Join a motor's magnet ring to its shaft: 3.33 N·m peak, 1,200 rpm, low inertia, 1,500 a year. Depths run rearward from the front face of the joint's housing.

- Shaft: Ø6.01 from 17.5 to 20.5, 4.5 mm square from 20.8 to 25.7, M2 thread in its end.
- Ball bearing 10 × 15 × 4 on the hub, 17.7–21.7.
- Steel yoke: bore Ø85.06, outside Ø87.5, 11.3–23.7.
- 42 magnets inside it, each 7° wide and 1.6 thick, from 40.9 mm radius, rear ends at 20.3. They need even spacing.
- Ahead: windings to 21.9 within Ø79, a carrier of Ø42 to 23.7.
- Behind: a fixed plate from 26.3, with a Ø10 hole on the axis.
- Encoder magnet Ø6 × 2.5 on the axis, 28.1–30.6.
- Plastic pinion, bore Ø9.1, front face at 25.7, with two 1.4 mm pegs, 1.2 long, at 6.6 mm radius.

One piece of 7075-T6 holds shaft, magnets and encoder magnet, so the encoder always sees where the poles are. The yoke's spigot, the bearing's journal and the Ø6 shaft seat are turned in one chucking, because the air gap depends on them.

The Ø6 seat centres the hub and a broached square behind it drives. The square is blind, so it starts from a Ø4.75 pilot and has 0.8 mm of room at its end for the chips.

The yoke is pressed 2.8 mm deep onto a spigot 0.09 mm over its bore. Forty-two fingers, about 1 mm wide and 1.2 long, stand between the magnets' ends with gaps of 5.3 mm. They space the magnets and, once these are bonded, key the yoke.

The plate is only 1.5 mm thick, with six 6 mm spokes between Ø26 and Ø78 to keep inertia down. A Ø9 boss reaches back through the fixed plate with a pocket for the encoder magnet, over the sunk M2 screw. Two 1.5 mm holes take the pinion's pegs.

The model, in FreeCAD:

```python
"""Rotor disc."""

import FreeCAD as App
import Part
from FreeCAD import Vector

BODY_Z = 31
EDGE = 0.3  # broken edges and lead-ins
SEAT = 0.01  # the interference of an N7 or k5 seat with its bearing, and of an m6 pin with its reamed hole
CLEAR = {2: 2.4, 2.5: 2.9, 3: 3.4}
REAR_BEARING = (10, 15, 4)  # 6700, on the rotor's hub
REAR_JOURNAL = REAR_BEARING[0] + SEAT / 2
SHIM, SHIM_Z = (13.4, 14.9, 0.2), 17.5  # lies in the rear bearing's seat, and is chosen to set the preload of the rotor's bearings
REAR_BEARING_Z = SHIM_Z + SHIM[2]
LAMINATIONS = 24
LAMINATION_T = 0.35
STATOR_D = 81
STATOR_Z = 11.6
STACK = LAMINATIONS * LAMINATION_T
POLES, AIR_GAP = 42, 0.4
MAGNET_T, MAGNET_L, MAGNET_ARC, GLUE_LINE = 1.6, 9, 7, 0.03
MAGNET_R = STATOR_D / 2 + AIR_GAP
ROTOR_D, YOKE_BORE = 87.5, 2 * (MAGNET_R + MAGNET_T + GLUE_LINE)
YOKE_Z, YOKE_BACK_Z, YOKE_PRESS = STATOR_Z - (MAGNET_L - STACK) / 2, 23.7, 0.09
DISC_RIM_Z, DISC_Z, DISC_BACK_Z, DISC_BORE = YOKE_Z + MAGNET_L, 24.2, 25.7, 82.6
FINGER_D, FINGER_Z, FINGER_GAP = 84.8, DISC_RIM_Z - 1.2, 5.3  # fingers on the rim space the magnets, which key the yoke to the disc
HUB_Z, HUB_D, HUB_BORE, HUB_BOSS_D = SHIM_Z, 11.2, 6, 9  # the boss behind the disc holds the encoder's magnet
HUB_SHOULDER_Z = REAR_BEARING_Z + REAR_BEARING[2]
SHAFT_SQUARE, SQUARE_CORNERS_D = 4.5, 5.9  # slides in, and carries the peak torque without the fit's friction
HUB_SQUARE, HUB_PILOT_D = SHAFT_SQUARE + GLUE_LINE, 4.75  # the broach's pilot is a little over the flats
SHAFT_FLATS_Z, SHAFT_END_Z = HUB_Z + 3.3, 25.7  # the round ahead of the square centres the hub
HUB_SQUARE_Z, HUB_WEB_Z = SHAFT_END_Z + 0.2, SHAFT_END_Z + 1  # between them is room for the broach's chips
DISC_SPOKES, DISC_SPOKE_W, DISC_WINDOW, DISC_CORNER = 6, 6, (26, 78), 3.5
PLATE_FLOOR_Z = 30.5
COUNTERSINK_D = 4.6
DRIVE_PEG_D = 1.4
DRIVE_PEG_R = 6.6
DRIVE_PEGS = 2
MOULD_PLAY = 0.1
SENSOR_MAGNET_D, SENSOR_MAGNET_T, SENSOR_GAP = 6, 2.5, 0.4  # the encoder magnet turns this far ahead of the encoder's circuit board, whose front is at BODY_Z
SENSOR_MAGNET_Z, MAGNET_POCKET_D = BODY_Z - SENSOR_GAP - SENSOR_MAGNET_T, SENSOR_MAGNET_D + MOULD_PLAY


def chamfered(outline):
    """The (radius, depth) corners of a turned outline, with its chamfers cut."""
    corners = [Vector(p[0] / 2, 0, p[1]) for p in outline]
    points = []
    for k, (p, corner) in enumerate(zip(outline, corners)):
        if len(p) == 2:
            points.append(corner)
        else:
            points += [corner + (corners[n % len(corners)] - corner).normalize() * p[2] for n in (k - 1, k + 1)]
    return points


def half_section(outline):
    points = chamfered(outline)
    return Part.Face(Part.makePolygon(points + [points[0]]))


def polar(shape, count, start=0):
    return [shape.rotated(Vector(0, 0, 0), Vector(0, 0, 1), start + k * 360 / count) for k in range(count)]


DISC_SPIGOT_D = YOKE_BORE + YOKE_PRESS
DISC_OUTSIDE = [(FINGER_D, FINGER_Z), (FINGER_D, DISC_RIM_Z), (DISC_SPIGOT_D, DISC_RIM_Z + 0.6), (DISC_SPIGOT_D, YOKE_BACK_Z), (ROTOR_D, YOKE_BACK_Z), (ROTOR_D, DISC_BACK_Z, 0.2)]
DISC_BOSS = [(HUB_BOSS_D, DISC_BACK_Z), (HUB_BOSS_D, PLATE_FLOOR_Z, EDGE)]
HUB_POCKET = [(MAGNET_POCKET_D, PLATE_FLOOR_Z, 0.2), (MAGNET_POCKET_D, SENSOR_MAGNET_Z)]
HUB_SCREW_HOLE = [(COUNTERSINK_D, SENSOR_MAGNET_Z), (CLEAR[2], SENSOR_MAGNET_Z - (COUNTERSINK_D - CLEAR[2]) / 2), (CLEAR[2], HUB_WEB_Z), (HUB_PILOT_D, HUB_WEB_Z)]
HUB_BORES = [(HUB_PILOT_D, SHAFT_FLATS_Z + 0.5), (HUB_BORE, SHAFT_FLATS_Z + 0.1), (HUB_BORE, HUB_Z, EDGE)]  # a cone leads the square in
HUB_OUTSIDE = [(REAR_JOURNAL, HUB_Z, EDGE), (REAR_JOURNAL, HUB_SHOULDER_Z), (HUB_D, HUB_SHOULDER_Z)]
DISC_DISH = [(HUB_D, DISC_Z), (DISC_BORE, DISC_Z), (DISC_BORE, FINGER_Z)]


def hub_bore():
    square = Part.makeBox(HUB_SQUARE, HUB_SQUARE, HUB_SQUARE_Z, Vector(-HUB_SQUARE / 2, -HUB_SQUARE / 2, 0))
    return square.common(Part.makeCylinder((SQUARE_CORNERS_D + GLUE_LINE) / 2, HUB_SQUARE_Z))


def disc_windows():
    ring = Part.makeCylinder(DISC_WINDOW[1] / 2, BODY_Z).cut(Part.makeCylinder(DISC_WINDOW[0] / 2, BODY_Z))
    spoke = Part.makeBox(ROTOR_D, DISC_SPOKE_W, BODY_Z, Vector(0, -DISC_SPOKE_W / 2, 0))
    windows = ring.cut(polar(spoke, DISC_SPOKES))
    return [w.makeFillet(DISC_CORNER, [e for e in w.Edges if e.BoundBox.ZLength > BODY_Z / 2]) for w in windows.Solids]


disc = half_section(DISC_OUTSIDE + DISC_BOSS + HUB_POCKET + HUB_SCREW_HOLE + HUB_BORES + HUB_OUTSIDE + DISC_DISH).revolve(Vector(0, 0, 0), Vector(0, 0, 1), 360)
disc = disc.cut(disc_windows())
disc = disc.cut(hub_bore())
magnet_gap = Part.makeBox(4 * MAGNET_T, FINGER_GAP, DISC_RIM_Z, Vector(MAGNET_R - 2 * MAGNET_T, -FINGER_GAP / 2, 0))
disc = disc.cut(polar(magnet_gap, POLES, MAGNET_ARC / 2))
peg_hole = Part.makeCylinder((DRIVE_PEG_D + MOULD_PLAY) / 2, BODY_Z, Vector(DRIVE_PEG_R, 0, 0))
disc = disc.cut(polar(peg_hole, DRIVE_PEGS))

result = disc.removeSplitter()
Part.show(result)
```
